On each of a service robot's two hands, an angle bracket turns about a horizontal axis and carries the tool; cables leave a hole on that axis and run down the bracket's outer face to the tool. We need a cover for bracket and cables, 600 a year.

Measure from the turning axis. The bracket's upright is 43 mm wide, rounded to a 21.5 mm radius at the top, and reaches 66 mm down. Its outer face has one M3 thread, 10 mm to the side and 32 mm below the axis. The wrist housing's flat face lies 8 mm behind that outer face, and the cover turns past it by ±88°. A 70 mm round force sensor hangs below the bracket, its side 9 mm behind the same face, and the cables must turn in to it at 71 mm below the axis. They are up to 4.5 mm thick. Customers can touch the cover.

The cover is a drafted tray, injection moulded in white PC-ABS with 2 mm walls. It is 50 mm wide, so its inside, 46 mm at the rim and 45.6 mm at the bracket's outer face, clears the 43 mm bracket by at least 1.3 mm a side. It is 105 mm long and ends 79.5 mm below the axis, which takes the cables past the bracket's foot to where they turn in to the sensor.

The tray is 24 mm deep. Its rim stops 2 mm short of the wrist housing, and 16 mm stay free over the bracket's face for the cables to bend. The outer edge is rounded to 12 mm because hands and goods brush against it.

One M3 screw sits at the bottom of a drafted 6.5 mm well whose floor rests on the bracket. The bracket's flanks keep the cover from swinging far, and four ribs inside its side walls keep it from tipping. The well's foot alone, 10.5 mm wide, wouldn't: the top end lies 57.5 mm above the screw, so a tilt of 2° would use up the 2 mm and lay the rim on the turning wrist housing. A hand's push of 50 N, 50 mm above the screw, would pull on it with 50 × 44.75 / 5.25 = 426 N, or 29 N/mm² under its head, at which PC-ABS creeps. The same push 35 mm below the screw would tip the cover the other way, and pull with 50 × 29.75 / 5.25 = 283 N.

Two ribs lie at the height of the axis and two 60 mm below it. They stand on the bracket's face and reach in to 17 mm from the middle, which leaves the cables 34 mm between them. They are 0.9 mm thick at the foot, so that they leave the mould, and 1.2 mm at the root, 60% of the wall, to keep sink marks off the outside. With them the upper push pulls on the screw with only 50 × 18 / 32 = 28 N, and a push on the very bottom end with 50 × 19.5 / 28 = 35 N, so one screw is enough.

CAD program (CadQuery, mm):

```python
"""Wrist link cover. The y axis is the turning axis, z is up, and the bracket's outer face is at y = -44."""

import math
import cadquery as cq

DRAFT = math.tan(math.radians(1.5))
CLEAR = 3.4
HUB_T = 3 + 4  # what is bolted to the output
ARM_7_DRIVE_Y = -37
LINK_COVER = (50, 105, 15, 24, 12)
LINK_COVER_AT = (0, -38, -27)
CHEEK_WALL = 2
LINK_COVER_SCREW = (10, ARM_7_DRIVE_Y - HUB_T - CHEEK_WALL, -32)
LINK_RIB_X, LINK_RIB_T, LINK_RIB_Z = 17, 0.9, (0, -60)  # from the middle to a rib, its thickness at the foot, the heights of the two pairs


def rounded_outline(w, h, r):
    return cq.Sketch().rect(w, h).vertices().fillet(r)


def pocket(place, w, h, r, length, slope):
    """A drafted pocket from its floor outward."""
    g = slope * length
    floor = rounded_outline(w, h, r)
    mouth = rounded_outline(w + 2 * g, h + 2 * g, r + g).moved(cq.Location((0, 0, length)))
    return cq.Workplane("XZ", origin=place).placeSketch(floor, mouth).loft(ruled=True)


def well(place, t, d, length=70):
    """A drafted round well from its floor outward, grown by t."""
    x, y, z = place
    return (
        cq.Workplane("XZ", origin=(x, y + t, z))
        .circle(d / 2 + t)
        .workplane(offset=length)
        .circle(d / 2 + t + DRAFT * length)
        .loft(ruled=True)
    )


def tray(at, w, h, r, depth, edge, t):
    """A drafted lid with a rounded edge, at t under its outside."""
    x, y, z = at
    lid = pocket((x, y + t, z), w - 2 * t, h - 2 * t, r - t, depth, -DRAFT)
    return lid.faces("<Y").edges().fillet(edge - t)


def link_cover_form(t):
    return tray(LINK_COVER_AT, *LINK_COVER, t).cut(well(LINK_COVER_SCREW, t, 6.5))


cover = link_cover_form(0).cut(link_cover_form(CHEEK_WALL))

# They stand on the bracket's face and keep the cover from tipping; half a degree of draft.
face = LINK_COVER_SCREW[1] + CHEEK_WALL
rib_limit = link_cover_form(1)
for way in (-1, 1):
    for z in LINK_RIB_Z:
        rib = pocket((way * (LINK_RIB_X + 4), face, z), 8, LINK_RIB_T, 0.3, 20, DRAFT / 3)
        cover = cover.union(rib.intersect(rib_limit))

cover = cover.cut(cq.Workplane("XZ", origin=LINK_COVER_SCREW).circle(CLEAR / 2).extrude(-3))

result = cover
```
